- One at each corner, this part clamps a panel instrument to a cabinet door from behind. 80,000 a year.
- Sizes run from the instrument's centre line; depths from its front face.
- Case: 88.5 mm square, corner edges R1.5. Beside each corner, both sides carry a rail 36.7 to 39.7 mm off the side's middle, its top 45.5 mm out. A thinner rail ends at 33.4 mm.
- Each corner edge has eleven saw notches, 0.8 mm pitch, 0.7 mm deep, at depths of 29.7 to 38.5 mm, square faces forward.
- Door's rear face: 8.8 to 11.8 mm deep; cut-out 92 to 92.8 mm square. The case's 91.6 mm square collar ends at 10 mm.
- Fitted from the rear and released by hand; the door seal tolerates one notch of slack.
- A 30 N forward push on the case may fall on one corner.
- -20 to +60 °C, near 440 V circuits.

The notches already suit a ratchet, so one sprung pawl sits between two arms that hook behind the rails. At 80,000 a year I mould it in flame-retardant PC-ABS. The tool opens along the arms, which frees the hooks; only the pawl's faces need slides.

- **Pawl:** 6 x 1.6 mm, 15 mm to its teeth. It is moulded 0.4 mm too deep, so it stays pressed into the notches. Riding over one lifts it 1.1 mm: 1.5 x 1.6 x 1.1 / 15² = 1.2% strain.
- **Teeth:** five take 4 mm. With 3 mm of door range and 0.8 mm of slack they need 7.8 of the 8.8 mm.
- **Load:** 30 N acts about 2.1 mm inside the pawl's centre: 30 x 2.1 / 2.56 + 30 / 9.6 = 28 MPa beside the teeth. This bending pushes the teeth deeper.
- **Feet:** they start 46.4 mm out, clear of the collar. Being 1.5 mm long, they keep the arms behind it on a 1 mm door.
- **Tab:** a finger lifts the pawl and draws the clip off.

The part in build123d (millimetres):

```python
"""Door clip. Straddles an edge of the case, with y out along the diagonal, from 64.3 mm off the instrument's centre line,
and z to the rear, from 6.5 mm behind the door's rear face. Its arms hook behind two rails, and their fins bear on the door
in line with the one pawl, which the load presses deeper into the rack. Lifted by its tab, the pawl lets go and draws the clip off."""

from build123d import *

WALL = 2
DRAFT = 0.5
PLAY = 0.2
FACE = 96
CASE = 88.5
CASE_R = 1.5
OVER_RAILS = 91  # for the 92 x 92 cut-out of IEC 61554
RAIL = (36.7, 39.7)
CLIP_WALL, CLIP_BAND, CLIP_FOOT, CLIP_LEAD, HOOK, FIN, FIN_AT = 1.6, 5, 1.5, 0.8, (2.6, 1.05), 4.2, -7
PAWL, PAWL_SLOT, PAWL_TAB = (6, 1.6, 15), 1.2, 7  # width, thickness, and length to its teeth
TOOTH = 0.8
TOOTH_H = 0.7
CLIP_TEETH = 5
PRELOAD = 0.4
CORNER = OVER_RAILS / 2 * 2 ** 0.5  # along the diagonal; a clip's origin
APEX = (CASE / 2 - CASE_R) * 2 ** 0.5 + CASE_R - CORNER  # the case's rounded edge, from there
CLIP_BACK = PAWL[2] + CLIP_TEETH * TOOTH
BASE = (Align.CENTER, Align.CENTER, Align.MIN)


def grown(size, by):
    return size[0] + 2 * by, size[1] + 2 * by


def ratchet(tip, start, count, back):
    """A strip from x = back down to saw teeth whose square faces look to the rear."""
    steps = [start + n * TOOTH for n in range(count + 1)]
    teeth = [(x, z) for z in steps for x in (tip, tip + TOOTH_H)]
    return Polygon((back, start), (back, steps[-1]), *teeth[:0:-1], align=None)


hook, wall, back = RAIL[0] - OVER_RAILS / 2, (CASE - OVER_RAILS) / 2, PLAY + CLIP_WALL
end, under, (width, thick, length) = hook - HOOK[0], APEX + 0.5, PAWL
on_side, rail = Plane.XY.rotated((0, 0, 45)), RAIL[1] - RAIL[0]
with BuildPart() as clip:
    with BuildSketch() as section:
        with Locations(on_side.location):
            Polygon((0, back), (end, back), (end, -HOOK[1]), (hook, -HOOK[1]), (hook, PLAY), (0, PLAY), align=None)
            with Locations((FIN_AT, (FIN + PLAY) / 2)):
                Rectangle(WALL, FIN - PLAY)
        with Locations((0, under + WALL / 2)):  # band between the arms
            Rectangle(width - 1.4, WALL)
        split(bisect_by=Plane.XZ.offset(-under - WALL))
    extrude(amount=CLIP_BAND, taper=DRAFT)
    mirror(about=Plane.XY, mode=Mode.REPLACE)
    extrude(section.sketch, amount=CLIP_BACK, taper=DRAFT)
    Box(width + 2 * PAWL_SLOT, FACE, CLIP_BACK, align=BASE, mode=Mode.SUBTRACT)
    for place in ((hook + rail / 2, -rail / 2), (hook - rail / 2, wall - rail / 2)):  # lead-ins for the rail and the wall
        with BuildSketch(on_side.offset(-CLIP_BAND)), Locations(place):
            Rectangle(*grown((rail, rail), CLIP_LEAD))
        extrude(amount=2 * CLIP_LEAD, taper=30, mode=Mode.SUBTRACT)
    with BuildSketch(on_side.offset(-CLIP_BAND)), Locations((FIN_AT, FIN - 0.1)):  # foot, over the case's collar
        Rectangle(WALL - PLAY, FIN - CLIP_LEAD - PLAY, align=(Align.CENTER, Align.MAX))
    extrude(amount=-CLIP_FOOT, taper=DRAFT)
    split(bisect_by=Plane.YZ, keep=Keep.BOTTOM)
    mirror(about=Plane.YZ)
    with BuildSketch(Plane.YZ):  # pawl with its tab, nose and teeth
        with Locations((under, CLIP_BACK)):
            Polygon((0, -CLIP_BACK), (thick, -CLIP_BACK), (thick, 0), (PAWL_TAB, PAWL_TAB - thick), (PAWL_TAB - 1.1, PAWL_TAB - 0.5),
                    (0, 0.6), align=None)
        Polygon((under, length - 2), (under, length), (APEX - PRELOAD, length), align=None)
        ratchet(APEX - TOOTH_H - PRELOAD, length, CLIP_TEETH, under)
    extrude(amount=width / 2, both=True)

result = clip.part
```
